- Carries a bench pipe vise. Datum: bench top, midway between the yoke's feet, in the jaws' middle plane; x right, y back, z up.
- Bench bolts, M10 or 3/8 inch: (±49.3, 50) and (0, 98). The right one also holds a bending post with a 16.05 mm press-fit spigot, 12 mm long, seated at z 25.
- Yoke: forked feet with 11 mm gaps, on 11.4 mm bolts along y at x ±49.5, z 58. The free foot stops at z 70.
- Hook: pulls up at x -73, z 36, on a face rising outward at 10 degrees; needs the space below it beyond x -65. Both sides alike.
- Two jaws, 25.4 x 38 mm: seat centres (±17.8, 0, 30.8), rising outward at 30 degrees, one M5 screw each.
- Pipe also rests about 120 mm back, in a 120 degree V with its apex at z 33.1.
- Loads: 8 kN clamping, 14 kN if greased; 450 N on the pipe at 1 m; 6.6 kN sideways at z 38 from bending against the rest.
- 5,000 a year; damp, knocks.

The loads pull up at lugs and lips and push down between them, and the lifted pipe bends the whole body. Ductile iron EN-GJS-500-7 stands that and knocks, and sand casting gives lugs, lips and hollows in one piece.

The lugs are about 9 mm thick, which leaves 1 mm each side in the forks, so their cast flanks need no milling. Their tops are milled at z 70 and tapered to guide the foot. Both lips are cut to the hook's 10 degree face.

The jaw seats leave a ridge between them that stops the jaws sliding inward. The rest is a 10 mm wall curved in plan, with rounded ends that pipe can be bent against.

Below are two hollows with a cross wall between them; behind the jaws they leave a deck about 5 mm thick. Solid pads surround the bolts. The post's hole is reamed to 16 mm for the press fit. Underside, bolt pads, lug tops, seats, rest, catches and bores are machined; the remainder stays cast and painted.

The part in CadQuery (millimetres):

```python
"""Base."""

import cadquery as cq
from math import atan2, copysign, cos, degrees, pi, radians, remainder, sin, tan

M5 = 5
M5_DRILL = 4.2
M5_TAP_DEPTH = 10
M5_DRILL_DEPTH = 12
LUG_X, LUG_Z, LUG_R, LUG_T, LUG_ROOT_Z = 49.5, 58, 13, 9, 36
LUG_OUTLINE = [(36.8, LUG_ROOT_Z, 0), (66, LUG_ROOT_Z, 0), (76, 40.5, 0), (68, 48, 14), (59.5, LUG_Z + LUG_R, 12.5), (38.5, LUG_Z + LUG_R, 12)]
HINGE_D = 11.5
LEAD_IN, LUG_TAPER = 1.5, 20  # bevels inside the free fork and degrees on the lugs' tops lead the yoke home
LIP_X, LIP_Z, LIP_ROOT_X, LIP_ROOT_R = 78, 37, 65, 5  # the catch face under each lip
LIP_SLOPE = 10  # flatter than the hook's swing, so that load draws the hook in
CATCH_STOCK = 1.6
STOP_Y = 12
PARTING_Z, STOCK = 16, 2
BLOCK_X, BLOCK_Y, VALLEY_Z = 64.8, 20, 31
BLOCK_PLAN = [(59, BLOCK_Y, 18), (68.5, 10.5, 6), (LIP_X + 1, 9.5, 5)]
SADDLE = [(90, 42, 0), (66, 41.2, 20), (51, 39, 30), (36, 42.5, 15), (27, 42.5, 5), (11, VALLEY_Z, 6)]
TAIL_Z, PAD_Z, PAD_D = 24, 25, 24  # the deck behind the jaws and its bolt pads
TAIL_PLAN = [(61, 8, 0), (59, 32, 15), (64, 41, 14), (64, 60, 14), (37, 75, 30), (28.5, 132, 28.2)]
BLOCK_HOLLOW, BLOCK_ROOF = [(57.5, -14, 10), (57.5, 14.5, 10)], 17  # a cross wall parts it from the tail's
TAIL_HOLLOW, TAIL_ROOF = [(49, 19.5, 6), (49, 30, 10), (35.5, 43, 15), (35.5, 60, 20), (31, 72, 30), (23.5, 126.5, 22.5)], 19
VAULT_X, VAULT_Z, VAULT = 44, 33, (24, 24)
BENCH_HOLES, BENCH_D = [(-49.3, 50), (49.3, 50), (0, 98)], 12  # ISO 273 coarse for M10 or 3/8 inch bench bolts
REST_Y, REST_R, REST_T, REST_Z, REST_STOCK = 101, 21, 10, 45, 1.5  # the pipe rest
SEAT_X, SEAT_Z, SEAT_ANGLE, SEAT_W = 6.7, 24.4, 30, 25.6
LOWER_H = 11
BITE = 0.15  # the pipe sinks so far into the teeth, and then lies on the rest
REST_V = SEAT_Z + LOWER_H / cos(radians(SEAT_ANGLE)) - SEAT_X * tan(radians(SEAT_ANGLE)) - BITE
SPIGOT_HOLE = 16


def corners(rows, inset=0):
    """Turn, centre, start, middle and end of each corner's arc, with the sides moved in by the inset."""
    arcs = []
    for i, (x, y, radius) in enumerate(rows):
        x0, y0, _ = rows[i - 1]
        x1, y1, _ = rows[(i + 1) % len(rows)]
        heading = atan2(y - y0, x - x0)
        turn = remainder(atan2(y1 - y, x1 - x) - heading, 2 * pi)
        outward = heading + turn / 2 - pi / 2
        reach = copysign(radius, turn) if radius else inset
        cx = x - reach / cos(turn / 2) * cos(outward)
        cy = y - reach / cos(turn / 2) * sin(outward)
        points = [
            (cx + (reach - inset) * cos(way), cy + (reach - inset) * sin(way))
            for way in (heading - pi / 2, outward, heading + turn - pi / 2)
        ]
        arcs.append((turn, (cx, cy), *points))
    return arcs


def outline(plane, rows, inset=0):
    """A closed wire on a workplane from counterclockwise (x, y, corner radius) rows."""
    arcs = corners(rows, inset)
    path = plane.moveTo(*arcs[-1][-1])
    for (_, _, start, middle, end), (_, _, radius) in zip(arcs, rows):
        path = path.lineTo(*start)
        if radius:
            path = path.threePointArc(middle, end)
    return path.close()


def both_sides(rows):
    """The rows of a right half, followed by their mirror image."""
    return rows + [(-x, y, radius) for x, y, radius in reversed(rows) if x]


def drafted(rows, z, height, angle):
    """A prism from a level outline, up or down, whose sides lean in by the draft angle."""
    inset, end_z = abs(height) * tan(radians(angle)), z + height
    near, far = corners(rows), corners(rows, inset)
    faces = [
        cq.Face.makeFromWires(outline(cq.Workplane(origin=(0, 0, z)), rows).val()),
        cq.Face.makeFromWires(outline(cq.Workplane(origin=(0, 0, end_z)), rows, inset).val()),
    ]
    for i, (turn, centre, start, _, _) in enumerate(near):
        far_start = far[i][2]
        side = [(*near[i - 1][-1], z), (*start, z), (*far_start, end_z), (*far[i - 1][-1], end_z)]
        faces.append(cq.Face.makeFromWires(cq.Wire.makePolygon(side, close=True)))
        if rows[i][2]:
            section = [(*centre, z), (*start, z), (*far_start, end_z), (*centre, end_z)]
            wedge = cq.Solid.revolve(
                cq.Wire.makePolygon(section, close=True),
                [],
                degrees(abs(turn)),
                cq.Vector(*centre, z),
                cq.Vector(*centre, z + copysign(1, turn)),
            )
            faces += [face for face in wedge.Faces() if face.geomType() == "CONE"]
    return cq.Workplane(obj=cq.Solid.makeSolid(cq.Shell.makeShell(faces)))


def face_rim(part, looks=lambda way: way.z > 0.7):
    """The edges round those faces of a part that look up, or another way."""
    edges = [edge for face in part.faces().vals() if looks(face.normalAt()) for edge in face.Edges()]
    return part.newObject([edge for edge in edges if sum(edge.isSame(other) for other in edges) == 1])


def catch_z(x):
    """Height of the catch face under a lip."""
    return LIP_Z - (LIP_X - abs(x)) * tan(radians(LIP_SLOPE))


def catch_cut():
    """What is milled from under the right lip, seen from the front."""
    return [(LIP_ROOT_X, 22, 0), (90, 22, 0), (90, catch_z(90), 0), (LIP_ROOT_X, catch_z(LIP_ROOT_X), LIP_ROOT_R)]


def seat(side):
    """The middle of a lower jaw's seat; side is 1 for the right one and -1 for the left."""
    return (
        cq.Location((0, 0, 0), (0, 0, 1), 90 - 90 * side)
        * cq.Location((SEAT_X, 0, SEAT_Z), (0, 1, 0), -SEAT_ANGLE)
        * cq.Location((SEAT_W / 2, 0, 0))
    )


def jaw_block():
    """The front of the base: lugs on their saddles, latch lips and the valley for the jaws."""
    plan = both_sides([(x, -y, r) for x, y, r in BLOCK_PLAN] + BLOCK_PLAN[::-1])
    front = both_sides([(BLOCK_X - 1.6, -5, 0), (BLOCK_X, catch_z(BLOCK_X) - CATCH_STOCK, LIP_ROOT_R + 1), (90, catch_z(90) - CATCH_STOCK, 0), *SADDLE])
    block = drafted(plan, PARTING_Z, 30, 1.2).union(drafted(plan, PARTING_Z, -PARTING_Z - STOCK, 2.5))
    block = block.intersect(outline(cq.Workplane("XZ", origin=(0, 30, 0)), front).extrude(60))
    block = face_rim(block).fillet(3.2)
    under = face_rim(block, lambda way: way.z < 0 and abs(way.y) < 0.01)
    block = under.filter(lambda edge: edge.Center().z > 0).fillet(2.2)

    right = lug()
    lugs = right.union(right.rotate((0, 0, 0), (0, 0, 1), 180))

    def at_lug_root(edge):
        middle = cq.Vertex.makeVertex(*edge.positionAt(0.5).toTuple())
        return middle.distance(block.val()) < 0.01 and middle.distance(lugs.val()) < 0.01

    return block.union(lugs).edges().filter(at_lug_root).fillet(2)


def lug():
    top, knee = LUG_T / 2 - 0.2 - LEAD_IN, LUG_Z + STOP_Y - LEAD_IN / tan(radians(LUG_TAPER))
    # drafted up to the knee, tapered above it
    section = both_sides([(LUG_T / 2 + 0.4, LUG_ROOT_Z, 0), (top + LEAD_IN, knee, 10), (top - LEAD_IN, 2 * (LUG_Z + STOP_Y) - knee, 0)])
    ear = outline(cq.Workplane("XZ", origin=(0, LUG_T, 0)), LUG_OUTLINE).extrude(2 * LUG_T)
    ear = ear.intersect(outline(cq.Workplane("YZ"), section).extrude(LIP_X))
    rim = face_rim(ear, lambda way: abs(way.y) > 0.9)
    return rim.filter(lambda edge: edge.Center().z > LUG_ROOT_Z + 6).fillet(1.2)


def rest_notch(apex, radius):
    """The room over the pipe rest, seen from the front: a V like that of the jaws."""
    return both_sides([(0, apex, radius), ((REST_Z - apex) / tan(radians(SEAT_ANGLE)), REST_Z, radius), (40, REST_Z, 0), (40, 60, 0)])


def pipe_rest():
    """The curved wall that tube is bent against, with stock in its V."""
    half, lean = REST_T / 2, 30 * tan(radians(1.5))
    foot = cq.Workplane("XZ", origin=(0, REST_Y, TAIL_Z - 3))
    rest = (
        foot.polyline([(REST_R - half, 0), (REST_R + half, 0), (REST_R + half - lean, 30), (REST_R - half + lean, 30)])
        .close()
        .revolve(180, (0, 0), (0, 1))
    )
    for x in (-REST_R, REST_R):
        rounded_end = (
            foot.polyline([(x, 0), (x + half, 0), (x + half - lean, 30), (x, 30)])
            .close()
            .revolve(180, (x, 1), (x, 0))
        )
        rest = rest.union(rounded_end)
    rest = rest.cut(outline(cq.Workplane("XZ"), rest_notch(REST_V + REST_STOCK, 6)).extrude(-2 * REST_Y))
    return face_rim(rest).fillet(1.5)


def base_hollow():
    """The rooms under the jaws and under the deck, with a vault under each lug."""
    room = drafted(both_sides(BLOCK_HOLLOW), -STOCK, BLOCK_ROOF + STOCK, 1.5)
    room = room.union(drafted(both_sides(TAIL_HOLLOW), -STOCK, TAIL_ROOF + STOCK, 1.5))
    room = room.cut(cq.Workplane(obj=cq.Solid.makeCone(PAD_D / 2 - 2, PAD_D / 2 - 1, TAIL_Z, cq.Vector(*BENCH_HOLES[2], -STOCK))))
    room = face_rim(room).fillet(3)
    dx, dy = VAULT[0] / 2, VAULT[1] / 2
    for x in (-VAULT_X, VAULT_X):
        plan = [(x - dx, -dy, 7), (x + dx, -dy, 7), (x + dx, dy, 7), (x - dx, dy, 7)]
        vault = drafted(plan, BLOCK_ROOF - 6, VAULT_Z - BLOCK_ROOF + 6, 2)
        room = room.union(face_rim(vault).fillet(4))
    return room


def base_blank():
    """The base as its pattern shapes it, without the cored hollow."""
    plan = both_sides(TAIL_PLAN)
    base = face_rim(drafted(plan, PARTING_Z, TAIL_Z - PARTING_Z, 2)).fillet(2)
    base = base.union(drafted(plan, PARTING_Z, -PARTING_Z - STOCK, 2)).union(jaw_block()).union(pipe_rest())
    for x, y in BENCH_HOLES:
        base = base.union(cq.Workplane(obj=cq.Solid.makeCone(PAD_D / 2, PAD_D / 2 - 1, 3.5, cq.Vector(x, y, TAIL_Z - 0.5))))
    deck = base.faces("|Z").filter(lambda face: abs(face.Center().z - TAIL_Z) < 0.1).val()
    base = base.newObject([edge for wire in deck.innerWires() for edge in wire.Edges()]).fillet(2)
    web = [(BLOCK_Y - 1, TAIL_Z + 8, 0), (BLOCK_Y - 1, TAIL_Z - 1, 0), (BLOCK_Y + 8, TAIL_Z - 1, 0), (BLOCK_Y + 0.2, TAIL_Z + 0.3, 5)]
    return base.union(outline(cq.Workplane("YZ", origin=(-LUG_X, 0, 0)), web).extrude(2 * LUG_X))


base = base_blank().cut(base_hollow())
base = base.intersect(cq.Workplane().box(200, 300, LUG_Z + STOP_Y, centered=(True, True, False)))

for (x, y), size in zip(BENCH_HOLES, (BENCH_D, SPIGOT_HOLE, BENCH_D)):
    base = base.cut(cq.Workplane(origin=(x, y, PAD_Z)).circle(PAD_D / 2 + 1).extrude(3))
    base = base.cut(cq.Workplane(origin=(x, y, 0)).circle(size / 2).extrude(PAD_Z + 3))

for side in (1, -1):
    plane = cq.Plane(seat(side))
    base = (
        base.cut(cq.Workplane(plane).box(SEAT_W, 2 * BLOCK_Y + 16, 15, centered=(True, True, False)))
        .cut(cq.Workplane(plane).circle(M5_DRILL / 2).extrude(-M5_DRILL_DEPTH))
        .cut(cq.Workplane(plane).circle(M5 / 2).extrude(-M5_TAP_DEPTH))
    )

notch_plane = cq.Workplane("XZ", origin=(0, REST_Y + REST_R + REST_T, 0))
base = base.cut(outline(notch_plane, rest_notch(REST_V, 0)).extrude(2 * (REST_R + REST_T)))

hinges = (
    cq.Workplane("XZ", origin=(0, BLOCK_Y, 0))
    .pushPoints([(-LUG_X, LUG_Z), (LUG_X, LUG_Z)])
    .circle(HINGE_D / 2)
    .extrude(2 * BLOCK_Y)
)
catch = outline(cq.Workplane("XZ", origin=(0, BLOCK_Y, 0)), catch_cut()).extrude(2 * BLOCK_Y)

result = base.cut(hinges).cut(catch).cut(catch.mirror("YZ"))
```
